Welding current must not reach a robot's frame through the M5 screws that hold its torch and its wire feeder. Each screw passes a 7 mm hole in metal and then in an insulating sheet. At the torch the metal is 6.5 mm thick under a counterbore 11.5 mm wide and 1.5 mm deep, followed by 3 mm of insulation. At the feeder it is 8 mm of flat steel and 2 mm of insulation. One part should serve both places, eight to a robot, 12,000 a year. The screw heads are 8.5 mm across and press with about 3 kN, and the torch side gets warm.

The screw has to be kept off the metal along the hole and under its head, so this is a sleeve with a collar.

The shank is 9 mm long. At the torch it passes the 6.5 mm of metal and enters the insulation by 2.5 mm. At the feeder it passes 8 mm and enters by 1 mm. In both places it ends short of the metal behind, so the collar takes the clamping and the shank never bottoms.

The shank is 6.8 mm outside and 5.2 mm inside, a wall of 0.8 mm. The collar is 11 mm wide and 2.5 mm thick. It fills the counterbore, stands 1 mm proud of it and extends 0.5 mm all round beyond the washer under the screw's head.

The shank hangs free in its hole, so without a washer only the ring of collar between the 7 mm hole and the rim of the 8.5 mm head would be squeezed. The pressure there would be 3,000 N / 18.3 mm² ≈ 164 MPa, lasting and warm. A soft plastic would creep and let the screw loosen, so I use phenolic laminate, turned from rod.

Even that crushes at roughly 150 MPa along the rod, so under the bare head the collar would give way and let the screw loosen. I therefore ask the designers of the two joints for a steel washer 10 mm wide and 1 mm thick under each head, which brings the pressure down to 3,000 N / 40 mm² = 75 MPa. The washer leaves only 0.5 mm of collar bare all round, and with a collar flush in the counterbore that would be the whole way over its surface to the metal. Standing 1 mm proud, the collar makes it 0.5 + 1 = 1.5 mm.

Washer and collar lift the heads by 2 mm against a flush collar and no washer. The 20 mm screws can stay: they still hold in 7 mm of steel thread at the torch and 6.5 mm of aluminium thread at the feeder.

The model, in CadQuery:

```python
"""Insulating bush."""

import cadquery as cq

BUSH_HOLE = 7
BUSH_COLLAR = 2.5  # 1 mm proud of the torch's counterbore, which lengthens the way from the washer to the metal

piece = (
    cq.Workplane("XY")
    .circle(11 / 2)
    .extrude(BUSH_COLLAR)
    .faces("<Z")
    .edges()
    .chamfer(0.2)
)

# the shank reaches into the insulating sheet behind the metal
shank = cq.Workplane("XY").circle((BUSH_HOLE - 0.2) / 2).extrude(-9)

result = (
    piece.union(shank)
    .faces(">Z")
    .workplane(origin=(0, 0, BUSH_COLLAR))
    .hole(5.2)
    .faces("<Z or >Z")
    .edges()
    .chamfer(0.2)
)
```
